Six cables run down to a motor that swivels 90° each way about a vertical axis. They should hang along that axis so that they mainly twist. Design the support for their upper end, 30 a year.

Datum is the middle of the top edge of an upright aluminium electrical plate, on its front face. The steering axis is 166 mm in front of it. The cables are held in a bought rubber plug made for a 60 mm hole in 5 mm plate; its centre may be up to 10 mm off the axis. The plate, 6.35 mm thick, offers two M5 threads, 25 mm below the datum and 25 mm to each side. Under the threads, devices up to 90 mm deep begin 49 mm below the datum.

A snagged cable may pull down with 100 N. The cabinet is dry and fan-cooled.

The plug wants a horizontal plate of 5 mm and the panel is upright, so the hanger is one strip of 4.76 mm S235 with a single fold, laser-cut and powder coated.

The arm is 84 mm wide, which leaves 12 mm beside the 60 mm hole. The hole's centre is 174 mm from the panel, 8 mm ahead of the steering axis and within the allowance. The arm's top is 25 mm above the panel's edge, well over the devices.

The foot reaches down to 37 mm below the panel's edge, 12 mm short of the devices. Two 5.5 mm holes match the threads. A 100 N pull acts 171.5 mm from the middle of the foot's thickness, which gives 17.2 N m. The weakest section runs through the two screw holes, 73 × 4.76² / 6 = 276 mm³: 62 MPa.

The screws sit only 12 mm above the foot's lower edge, about which the hanger tips. They share 100 × 174 / 12 = 1.45 kN, the price of the narrow free strip.

CAD program (FreeCAD, mm):

```python
"""Cable hanger. The steered drive's cables hang through it, over the steering axis.

The brief's datum lies at (0, 460.89, 1230); z is up, and the arm points to -y."""

import math
import FreeCAD as App
import Part
from FreeCAD import Vector

T5 = 4.76
T6 = 6.35
R5 = 10
CLEAR = {3: 3.4, 4: 4.5, 5: 5.5, 6: 6.6, 8: 9, 10: 11, 12: 13.5}  # clearance holes
SIDES = (1, -1)  # left, right
Y = Vector(0, 1, 0)
Z = Vector(0, 0, 1)
BATTERY_FROM = 472
BULKHEAD_Y = BATTERY_FROM - T5
WAY_D = 60
STEER_Y = 295
PANEL_Y = BULKHEAD_Y - T6
HANGER_Y, HANGER_Z, HANGER_HALF, HANGER_SCREWS = STEER_Y - 8, 1255, 42, [(s * 25, 1205) for s in SIDES]


def bend(r):
    """Quarter arc of the fold, from the panel's side to the arm's side."""
    y, z = PANEL_Y - T5 - R5, HANGER_Z - T5 - R5
    return [Vector(-HANGER_HALF, y + r * math.cos(a), z + r * math.sin(a)) for a in (0, math.pi / 4, math.pi / 2)]


outer, inner = bend(R5 + T5), bend(R5)
foot = HANGER_SCREWS[0][1] - 12
tip = HANGER_Y - HANGER_HALF
foot_outer = Vector(-HANGER_HALF, PANEL_Y, foot)
foot_inner = Vector(-HANGER_HALF, PANEL_Y - T5, foot)
tip_outer = Vector(-HANGER_HALF, tip, HANGER_Z)
tip_inner = Vector(-HANGER_HALF, tip, HANGER_Z - T5)

section = Part.Wire([
    Part.LineSegment(foot_outer, outer[0]).toShape(),
    Part.Arc(*outer).toShape(),
    Part.LineSegment(outer[2], tip_outer).toShape(),
    Part.LineSegment(tip_outer, tip_inner).toShape(),
    Part.LineSegment(tip_inner, inner[2]).toShape(),
    Part.Arc(*inner[::-1]).toShape(),
    Part.LineSegment(inner[0], foot_inner).toShape(),
    Part.LineSegment(foot_inner, foot_outer).toShape(),
])
hanger = Part.Face(section).extrude(Vector(2 * HANGER_HALF, 0, 0))

hanger = hanger.cut(Part.makeCylinder(WAY_D / 2, T5, Vector(0, HANGER_Y, HANGER_Z), -Z))
for x, z in HANGER_SCREWS:
    hanger = hanger.cut(Part.makeCylinder(CLEAR[5] / 2, T5, Vector(x, PANEL_Y, z), -Y))

result = hanger
Part.show(result)
```
